Inside a robot's chest, a computer and two loudspeakers need a carrier on the back of the spine. The same part ties the front and back shells to the frame. Heights are above the waist plate; x = 0 is the spine's middle.

- Spine: 80 mm wide, flat at the back, M5 threads at heights 71 and 261. A cable hole of 24 mm at 211 must stay open.
- Computer, 0.7 kg, on the rear face: M4 screws at (±66, 100) and (±66, 172).
- Loudspeakers, also on the rear face: M3 screws at (±23, 38) and (±93, 38).
- Shells: their bosses meet at (±85, 76) and (±85, 196), one from each side, and M4 screws run through from the back. A person may push on a shell with 120 N.
- Room: x ±112, heights 8 to 286.
- Needed: 100 a year.

Everything here mounts on one plane, so the part stays a flat sheet: 206 × 255 mm, cut by laser from aluminium 5052, with corners of radius 6. It has no bends.

At 4 mm thick it holds the computer's M4 threads for a full diameter, and the loudspeakers' M3 threads for more. There are no loose nuts behind a sheet that is hard to reach once it is on the spine.

The four shell holes are plain clearance holes. The bosses of the two shells clamp the sheet between them, so the screws pull one boss against the other. A push on a shell reaches the sheet at these four places, and goes on to the spine through two M5 screws 190 mm apart.

A 24 mm hole lines up with the one in the spine, so the leads come straight through to the computer.

The model, in build123d:

```python
"""Tray. x is across, y the height above the ground, with the waist plate's top at y = 974; z = 0 is the rear face."""

from math import radians, sin, tan
from build123d import *

WAIST_Z = 968
WAIST_T = 6
TRAY, TRAY_SCREWS, RIB_Z, RIB_X = (103, 995, 1250, 4), (1045, 1235), (1050, 1170), 85
COMPUTER = (120, 90, 40)
COMPUTER_Z = 1110
SPEAKER_AT = (58, 1012)
METRIC = {2: (0.4, 2.4, 3.8, 1.5), 2.5: (0.45, 2.9, 4.5, 2), 3: (0.5, 3.4, 5.5, 2.5), 4: (0.7, 4.5, 7, 3), 5: (0.8, 5.5, 8.5, 4), 6: (1, 6.6, 10, 5), 8: (1.25, 9, 13, 6)}
CUT = Mode.SUBTRACT
UP = (0, 0, 1)
FROM_BASE = (Align.CENTER, Align.CENTER, Align.MIN)


def corners(u, v, about=(0, 0)):
    return [(about[0] + a, about[1] + b) for a, b in ((u, v), (-u, v), (-u, -v), (u, -v))]


def on_z(z, points):
    return [(x, y, z) for x, y in points]


def upward(edges):
    face = Face(Wire(edges))
    return face if face.normal_at().Z > 0 else -face


def outline(points):
    """A sketch through (u, v) corners. A third number rounds the corner, or chamfers it if negative."""
    spots, turns, edges = [Vector(p[0], p[1]) for p in points], [], []
    for k, p in enumerate(points):
        here, size = spots[k], p[2] if len(p) > 2 else 0
        back, on = (spots[k - 1] - here).normalized(), (spots[(k + 1) % len(spots)] - here).normalized()
        half = radians(back.get_angle(on)) / 2
        reach = size / tan(half) if size > 0 else -size
        crown = here + (back + on).normalized() * (size / sin(half) - size) if size > 0 else None
        turns.append((here + back * reach, crown, here + on * reach))
    for k, (first, crown, last) in enumerate(turns):
        if (first - turns[k - 1][2]).length > 1e-6:
            edges.append(Edge.make_line(turns[k - 1][2], first))
        if first != last:
            edges.append(Edge.make_line(first, last) if crown is None else Edge.make_three_point_arc(first, crown, last))
    return upward(edges)


def oblong(length, width, corner=None, at=(0, 0)):
    """A rectangle with round corners; a slot if no corner is given."""
    return outline([(*p, min(length, width) / 2 if corner is None else corner) for p in corners(length / 2, width / 2, at)])


def facing(point, way):
    return Location(Plane(point, z_dir=way))


def drill(d, depth, way, points):
    with Locations(*(facing(p, way) for p in points)):
        Cylinder(d / 2, depth, align=FROM_BASE, mode=CUT)


def clear(screw, depth, way, points, sunk=0):
    """Clearance holes, with counterbores for the heads if sunk."""
    drill(METRIC[screw][1], depth, way, points)
    if sunk:
        drill(METRIC[screw][2] + 0.5, sunk, way, points)


def box_screws(size):
    return corners(size[0] / 2 + 6, size[1] / 2 - 9)


def mirrored(points):
    return [(side * x, y) for side in (1, -1) for x, y in points]


SPINE_LEAD = 1185 - WAIST_Z - WAIST_T


def speaker_screws():
    return mirrored([(SPEAKER_AT[0] + s, SPEAKER_AT[1]) for s in (-35, 35)])


def rib_screws(z):
    return [(-RIB_X, z), (RIB_X, z)]


half, low, top, t = TRAY
with BuildPart() as tray:
    extrude(oblong(2 * half, top - low, 6, (0, (low + top) / 2)), t)
    drill(24, t, UP, [(0, SPINE_LEAD + WAIST_Z + WAIST_T, 0)])
    clear(5, t, UP, [(0, z, 0) for z in TRAY_SCREWS])
    clear(4, t, UP, on_z(0, [p for z in RIB_Z for p in rib_screws(z)]))
    drill(4, t, UP, [(x, COMPUTER_Z + z, 0) for x, z in box_screws(COMPUTER)])
    drill(3, t, UP, on_z(0, speaker_screws()))

result = tray.part
```
